The base of a sliding radiant heater carries about 20 kg of sheet metal and radiants. Measure x from the middle and y back from the front edge.
On it stand the side walls at x ±256 (y 25 to 169) and a reflector whose face runs through (±186, 26), (±146, 76) and (±127, 88). Feet support it from below at x ±205 to ±256, y 20 to 170: upright channels of 4 mm sheet, open outward and at the bottom, with the web at x ±205 to ±209 and the flanges at y 20 to 24 and 166 to 170. Hinged wings turn on M5 pins at (±241, 9). A terminal block takes M3 screws at (-200, 148) and (-100, 148). A thermal cut-out takes M3 at (-226, 99) and (-226, 151), and is reset from below at (-226, 125). The space behind the reflector needs cooling air from underneath. A fixed tray's rim passes less than 2 mm below. Fat and heat are constant. 200 a year.

With a rim passing less than 2 mm below, there is no room for a stiffening flange, so this is a flat plate. It doesn't need one: the side walls stand almost directly over the feet, and little of the 20 kg has to cross the middle.

Its 3 mm thickness is there for the threads. The M3 screws get six turns, without loose nuts in a hot, cramped space, and the M5 pins nearly four. Stainless 304 stands the heat and fat, and welds to walls, reflector and feet.

Twenty slots of 44 x 8 mm let in the cooling air, about 68 cm² in all. They lie behind the reflector and to the right of the terminal block. An 8 mm hole reaches the cut-out's reset button. The front is cut back to y 64 between the reflector's flanks. Outline and slots are laser-cut, and the threads are drilled and tapped.

The model, in FreeCAD:

```python
"""Heater floor."""

import math
import FreeCAD as App
import Part
from FreeCAD import Vector

LINER = 1.0  # heater sheets
HEATER_HALF = 256
HEATER_DEEP = 170
HEATER_FLOOR = 3
REFLECTOR = ((206, 26), (186, 26), (146, 76), (127, 88))  # its face, from the edge inward
HEATER_TERMINAL = (-150, 148)
TERMINAL_HOLES = (-50, 50)
CUT_OUT = (-226, 125)
CUT_OUT_HOLES = (-26, 26)
WING_PIVOT = (241, 9)


def both_sides(half):
    """A symmetric line, left to right, from its right half."""
    return [(-p[0], *p[1:]) for p in half[::-1]] + list(half)


def outline(points):
    """A closed outline through (u, v) or (u, v, corner radius)."""
    corners = []
    for before, here, after in zip(points[-1:] + points[:-1], points, points[1:] + points[:1]):
        p, r = Vector(*here[:2]), here[2] if len(here) > 2 else 0
        back, on = (Vector(*before[:2]) - p).normalize(), (Vector(*after[:2]) - p).normalize()
        half = back.getAngle(on) / 2
        reach = r / math.tan(half)
        corners.append((p + back * reach, p + (back + on).normalize() * (r / math.sin(half) - r), p + on * reach) if r else (p,))
    edges = []
    for corner, following in zip(corners, corners[1:] + corners[:1]):
        if len(corner) > 1:
            edges.append(Part.Arc(*corner).toShape())
        if (following[0] - corner[-1]).Length > 1e-6:
            edges.append(Part.LineSegment(corner[-1], following[0]).toShape())
    return Part.Face(Part.Wire(edges))


def slots(points, long, wide, height):
    r = wide / 2
    h = long / 2 - r
    edges = [
        Part.LineSegment(Vector(-h, -r, 0), Vector(h, -r, 0)).toShape(),
        Part.Arc(Vector(h, -r, 0), Vector(h + r, 0, 0), Vector(h, r, 0)).toShape(),
        Part.LineSegment(Vector(h, r, 0), Vector(-h, r, 0)).toShape(),
        Part.Arc(Vector(-h, r, 0), Vector(-h - r, 0, 0), Vector(-h, -r, 0)).toShape(),
    ]
    slot = Part.Face(Part.Wire(edges)).extrude(Vector(0, 0, height))
    return [slot.translated(Vector(x, y, 0)) for x, y in points]


def holes(points, d, height):
    return [Part.makeCylinder(d / 2, height, Vector(x, y, 0)) for x, y in points]


WING_PIVOTS = [(s * WING_PIVOT[0], WING_PIVOT[1]) for s in (-1, 1)]
TERMINAL_SCREWS = [(HEATER_TERMINAL[0] + x, HEATER_TERMINAL[1]) for x in TERMINAL_HOLES] + [(CUT_OUT[0], CUT_OUT[1] + y) for y in CUT_OUT_HOLES]

half = [(REFLECTOR[2][0] - 6, REFLECTOR[2][1] - 12, 10), (REFLECTOR[1][0] + 6, 0, 5), (HEATER_HALF, 0, 3), (HEATER_HALF, HEATER_DEEP - LINER, 2)]
part = outline(both_sides(half)).extrude(Vector(0, 0, HEATER_FLOOR))
cuts = holes(WING_PIVOTS, 5, HEATER_FLOOR)
cuts += holes(TERMINAL_SCREWS, 3, HEATER_FLOOR)
cuts += holes([CUT_OUT], 8, HEATER_FLOOR)  # the cut-out is reset from below
cuts += slots([(x, y) for x in range(-60, 200, 60) for y in range(104, 160, 16)], 44, 8, HEATER_FLOOR)  # cooling air comes in

result = part.cut(cuts)
Part.show(result)
```
